- Four of these enclose the lens of a miniature camera, keep out stray light and hold the front stop at the right distance.
- Datum: the lens's flat rear face, on the optical axis; z forward.
- Lens: 1.5 mm in diameter, its crown at z = 0.8. The stop should lie as close in front of the crown as possible without touching it.
- Lens holder: a square plate, 2.0 × 2.0 mm, from z = 0 to 0.3. The walls stand against its edges, flush at the rear.
- Front plate with the stop: 2.2 × 2.2 mm, lying across the walls' front edges.
- The camera hangs on a weak drive, so the four together should stay near 1 mg.
- Load: handling only.
- 80 a year.

With 80 small pieces a year, the aim is one shape that fits all four sides. Each wall is a plain rectangle of 2.1 × 0.85 mm, laser-cut from 0.1 mm black phenolic laminate. The laminate is opaque, and four walls weigh 4 × 0.18 mm³ × 1.4 = 1.0 mg.

The length makes the shape repeat. Each wall starts flush with one outer corner and stops 0.1 mm short of the next, where its neighbour's end covers it. Set round the 2.0 mm holder like a pinwheel, four equal walls close a 2.2 mm square with no mitres and no left or right hand. Every corner is a butt joint that glue can seal against light.

The depth of 0.85 mm puts the stop 0.05 mm ahead of the lens's crown. That is enough to keep the front plate off the glass.

The part in build123d (millimetres):

```python
"""Housing wall. Four of these stand in a pinwheel round the lens.

Drawn flat: y runs forward from the plane of the lens's rear face, z inward from the wall's outer face, and x = 0 is level with the optical axis.
"""

from build123d import *

SKIN = 0.1
LENS_T = 0.8
LENS_PLAY = 0.05
HOUSING_W = 2.2
HOUSING_DEPTH = LENS_T + LENS_PLAY  # the stop lies at the lens's vertex, so that the image fills the sensor's corners


def span(x0, x1, height, y=0, mode=Mode.ADD):
    """A rectangle from x0 to x1, centred on y, in the open sketch."""
    with Locations(((x0 + x1) / 2, y)):
        Rectangle(abs(x1 - x0), height, mode=mode)


def sheet(outline, thickness):
    with BuildPart() as part:
        extrude(outline, amount=thickness, dir=(0, 0, 1))
    return part.part


with BuildSketch() as outline:
    span(-HOUSING_W / 2, HOUSING_W / 2 - SKIN, HOUSING_DEPTH, HOUSING_DEPTH / 2)

result = sheet(outline.sketch, SKIN)
```
